- Needed: 3,000 a year, two in each tool gripper.
- Job: sit under a screw head and keep a swinging finger from lifting off its pivot.
- Datum: the top end of the pivot sleeve, 9.95 mm across, on the screw's axis. The finger's top face lies up to 0.1 mm below it, and that play must be kept.
- The finger's bore opens to 10.8 mm at its top edge.
- Screw: 1/4 in, head 9.5 mm across, with a fillet about 7 mm across under it. Clamping force 7.5 kN.
- Room: 1.4 mm of height under the head, because a spindle passes above; 10.7 mm of radius to the tool holder's flange.
- Load: about 30 N up on one side in normal use. After a set-up error, 630 N up at 7.5 mm from the axis, without lasting bend.
- Fitted by hand, in coolant mist.

The set-up error decides this piece. With 1.4 mm of height allowed, I take 1.2 mm. The rim overhangs the screw head by 2.75 mm up to the load; if about 8 mm of rim shares it, the stress is 630 × 2.75 / (8 × 1.2² / 6) = about 900 MPa. Plain steel would bend, so it is C45 hardened through to 43 HRC, which yields at about 1,150 MPa. That margin suits a mishap, not daily use.

At 15.5 mm across it laps well over the 10.8 mm bore edge. One face is flat almost to the rim. The other is flat to 13 mm, then falls away in a 2 mm radius, so a tilting finger meets no sharp edge there. Both flats reach past the bore, so it can go on either way up. The 7.1 mm hole clears the fillet.

It is turned in one chucking, hardened, then ground on both faces, since a bow from hardening would use up the 0.1 mm of play. Blackening holds oil against rust.

The part in build123d (millimetres):

```python
"""Washer."""

from math import sqrt
from build123d import *

SPINDLE_FACE, SPINDLE_GAP = 11.1, 0.7  # the spindle's nose above the middle of the sleeve's length, and above the screw heads
PLATE_T = 5.6
SLEEVE_L = PLATE_T + 0.1
HEAD_H = 6.35
WASHER_D, CROWN_R, CROWN_W, WASHER_EDGE = 15.5, 2, 1.25, 0.2
CROWN_H = CROWN_R - sqrt(CROWN_R**2 - CROWN_W**2)
WASHER_T = SPINDLE_FACE - SPINDLE_GAP - HEAD_H - SLEEVE_L / 2  # 1.2
WASHER_HOLE = 7.1  # clears the fillet under the screw's head

rim, hole = WASHER_D / 2, WASHER_HOLE / 2
with BuildPart() as washer:
    with BuildSketch(Plane.XZ):
        with BuildLine():
            sides = Polyline((rim, WASHER_T - CROWN_H), (rim, WASHER_EDGE), (rim - WASHER_EDGE, 0),
                             (hole, 0), (hole, WASHER_T), (rim - CROWN_W, WASHER_T))
            RadiusArc(sides @ 1, sides @ 0, CROWN_R)
        make_face()
    revolve(axis=Axis.Z)

result = washer.part
```
